On each leg of a walking toy, a rod slides through an upright hip carrier. The rod's wide end has to pass first, through a round port; your part then closes that port and becomes the roof over the rod.

Datum is the port's centre, midway through the carrier, which is 7.4 mm thick. The port is 8.0 mm in diameter there and opens at 1° toward both faces. The rod is 4 mm high and 2.6 mm wide, with its centre line crossing 4.1 mm below the datum. It slides about 15 mm each way once a second, sloping up outward by 13° to 21°. A standing leg presses it up against the roof with about 4 N.

The keeper goes in from the body side, by hand, without tools or loose fasteners, and stays. The hip fits either way round, so the roof must suit a slope in either direction. Greased, indoors, 360,000 a year.

A plug fills the port, a 9.6 mm flange stops it on the body side, and one spring arm latches on the far face. Acetal suits both the sliding roof and the arm, and it is moulded.

The arm is 1.1 mm thick and about 6.4 mm long. Its barb must dip some 0.7 mm to pass the port, so strain is 1.5 x 1.1 x 0.7 / 6.4² = 2.8%, acceptable for a single snap. There is 1 mm of free room under the arm. The barb's ledge sits 0.2 mm beyond the hip's face, so it clicks in despite scatter.

The roof is a rounded ridge, not a flat, because the rod rocks as it slides. It falls away at 26° both ways, steeper than the rod ever gets, and works either way round. A slot 2.9 mm wide guides the rod's sides.

A notch through the flange lets mould steel reach the barb's ledge, which saves a slide.

The model, in CadQuery:

```python
"""Rod keeper. The port's centre, midway through the hip, is at (0, 0, PORT_Z); x runs outward, away from the body, and z up."""

from math import radians, tan
import cadquery as cq

DRAFT = 1
SHUT_OFF = 3.5  # the lean of an edge along which the mould's halves close on each other
LEAN = tan(radians(SHUT_OFF))
PLAY = 0.2  # of running fits, on the diameter or endwise, and behind a barb
DECK_Z = 33  # underside of the plate above the hip
HIP_DEPTH = 7.4
HIP_TOP = DECK_Z - PLAY
GUIDE_Z = 20
PORT_D, PORT_Z = 8, 24.1
GUIDE_GAP, GUIDE_FLARE = 4.45, 26  # the rod rocks between two ridges; they flare alike both ways, so hip and keeper fit either way round
KEEPER_FLANGE = (9.6, 1)
KEEPER_ARM, KEEPER_BARB = (2.2, 1.1, 3.7), 0.45  # width at the barb, thickness and top over the port's middle
ROD_WIDTH = 2.6


def across(profile, width):
    """A solid from (x, z) points, centred on y = 0."""
    return cq.Workplane("XZ", origin=(0, width / 2, 0)).polyline(profile).close().extrude(width)


def rod_ridge():
    """The roof of the rod's way through the hip, as a cutter."""
    z = GUIDE_Z + GUIDE_GAP / 2
    mouth, far = z + HIP_DEPTH * tan(radians(GUIDE_FLARE)), z - 7
    profile = [(0, z), (HIP_DEPTH, mouth), (HIP_DEPTH, far), (-HIP_DEPTH, far), (-HIP_DEPTH, mouth)]
    return across(profile, ROD_WIDTH + 0.3).edges(cq.selectors.NearestToPointSelector((0, 0, z))).fillet(0.8)


def port_r(depth):
    return PORT_D / 2 + depth * tan(radians(DRAFT))


def along_port(profile):
    """A solid of revolution about the port's axis, from (radius, x) points."""
    plane = cq.Plane(origin=(0, 0, PORT_Z), xDir=(0, 0, -1), normal=(0, -1, 0))
    return cq.Workplane(plane).polyline(profile).close().revolve(360, (0, 0, 0), (0, 1, 0))


KEEPER_LEDGE = HIP_DEPTH / 2 + PLAY


def arm_wide(profile):
    """A profile as wide as the keeper's arm, which narrows toward its barb."""
    inner, outer = [KEEPER_ARM[0] / 2 + (KEEPER_LEDGE - x) * LEAN for x in (-PORT_D, PORT_D)]
    width = [(-PORT_D, -inner), (PORT_D, -outer), (PORT_D, outer), (-PORT_D, inner)]
    return across(profile, 2 * PORT_D).intersect(cq.Workplane("XY").polyline(width).close().extrude(40))


def keeper_notch():
    """The way through the flange for the steel that forms the barb's ledge."""
    arm = PORT_Z + KEEPER_ARM[2]
    return arm_wide([(-HIP_DEPTH, arm), (KEEPER_LEDGE, arm), (KEEPER_LEDGE, arm + 1.5), (-HIP_DEPTH, arm + 2.5)])


# Closes the hip's port over the rod, once the rod's wide end has passed, and latches on the hip's far face
half, (flange, lip), (_, thickness, top) = HIP_DEPTH / 2, KEEPER_FLANGE, KEEPER_ARM
root, ledge, under, barb = 1.2 - half, KEEPER_LEDGE, PORT_Z + top - thickness, PORT_Z + port_r(half) + KEEPER_BARB

result = (
    along_port([(0, -half - lip), (flange / 2, -half - lip), (flange / 2, -half), (port_r(half) - 0.01, -half), (port_r(-1) - 0.01, 1),
                (port_r(0) - 0.4, 1.5), (0, 1.5)])
    .cut(across([(root, under - 1), (half, under - 1.1), (half, HIP_TOP), (root, HIP_TOP)], 2 * PORT_D))
    .union(arm_wide([(root - 0.5, under), (ledge + 1.8, under + 0.1), (ledge + 1.8, PORT_Z + top - 0.2), (ledge + 0.4, barb), (root - 0.5, barb)]))
    .cut(keeper_notch())
    .cut(rod_ridge())
)
```
